A signal cable leaves a moving pump carriage and gets tugged by the robot. This piece takes the pull, so that the cable's small plug does not.

Datum: the carriage plate's centre for x and y, x to the right, y up; z to the back, from the pumps' plane, which lies 18.5 mm in front of the plate's front face.

- Fixes to the plate's lower edge, y = -60, with two M4 screws at x = 14 and 26, z = 23.5.
- The cable comes down beside the plate's right edge, x = 42, and is held by a cable tie near y = -53.
- Pull: 30 N down the cable.
- A lock block on the same edge ends at x = -9.
- The carriage comes down on a fixed stop screw, whose head lies under the same edge from x = -4.25 to 4.25.
- The fixed plate that the carriage slides on runs behind the screws, out to x = 25, with its front at z = 28.5.
- Indoors, handled during mixer changes: no sharp corners toward the hand.
- 200 needed a year.

An L in 2 mm stainless 304 does the job with one laser cut and one bend, and needs no coating.

One leg lies under the plate and takes both screws. The other stands up at x = 45 to 47, which leaves 3 mm beside the plate for the tie to pass. The strip is 13 mm wide. A notch 5 wide and 5 deep in its front edge keeps the tie from sliding.

The pull acts 20 mm outside the nearer screw: 30 x 20 = 600 N mm. Through that 4.5 mm hole the section modulus is 8.5 x 2² / 6 = 5.7 mm³, so the stress is 106 MPa, about half of yield.

The inside bend radius equals the sheet's thickness, and the upright's two top corners are cut off at 3 mm.

The part in CadQuery (millimetres):

```python
"""Sensor bracket."""

import cadquery as cq

M4 = (4, 0.7)  # diameter, pitch
CLEARANCE = {M4: 4.5}
PLATE_L = 120
EDGE_Z = 23.5
BRACKET_SCREW_X = (14, 26)
SHEET_T, SHEET_R = 2, 2  # bend radius of one thickness
BRACKET_X, BRACKET_Z, BRACKET_TOP, BRACKET_CORNER, NOTCH_Y, NOTCH_D = (8, 47), (15, 28), -43, 3, -53, 5

(tail, outer), (front, back), under, c = BRACKET_X, BRACKET_Z, -PLATE_L / 2, BRACKET_CORNER

bracket = (
    cq.Workplane("XY", origin=(0, 0, front))
    .moveTo(tail, under - SHEET_T)
    .lineTo(outer - SHEET_T - SHEET_R, under - SHEET_T)
    .tangentArcPoint((outer, under + SHEET_R), relative=False)
    .lineTo(outer, BRACKET_TOP)
    .lineTo(outer - SHEET_T, BRACKET_TOP)
    .lineTo(outer - SHEET_T, under + SHEET_R)
    .tangentArcPoint((outer - SHEET_T - SHEET_R, under), relative=False)
    .lineTo(tail, under)
    .close()
    .extrude(back - front)
    .faces(">Y").edges("|X").chamfer(c)
)

# notch for the sensor cable's tie
notch = (
    cq.Workplane("YZ", origin=(outer, 0, 0))
    .center(NOTCH_Y, front)
    .slot2D(2 * NOTCH_D, NOTCH_D, 90)
    .extrude(-SHEET_T)
)

screw_holes = (
    cq.Workplane("XZ", origin=(0, under, EDGE_Z))
    .pushPoints([(x, 0) for x in BRACKET_SCREW_X])
    .circle(CLEARANCE[M4] / 2)
    .extrude(SHEET_T)
)

result = bracket.cut(notch).cut(screw_holes)
```
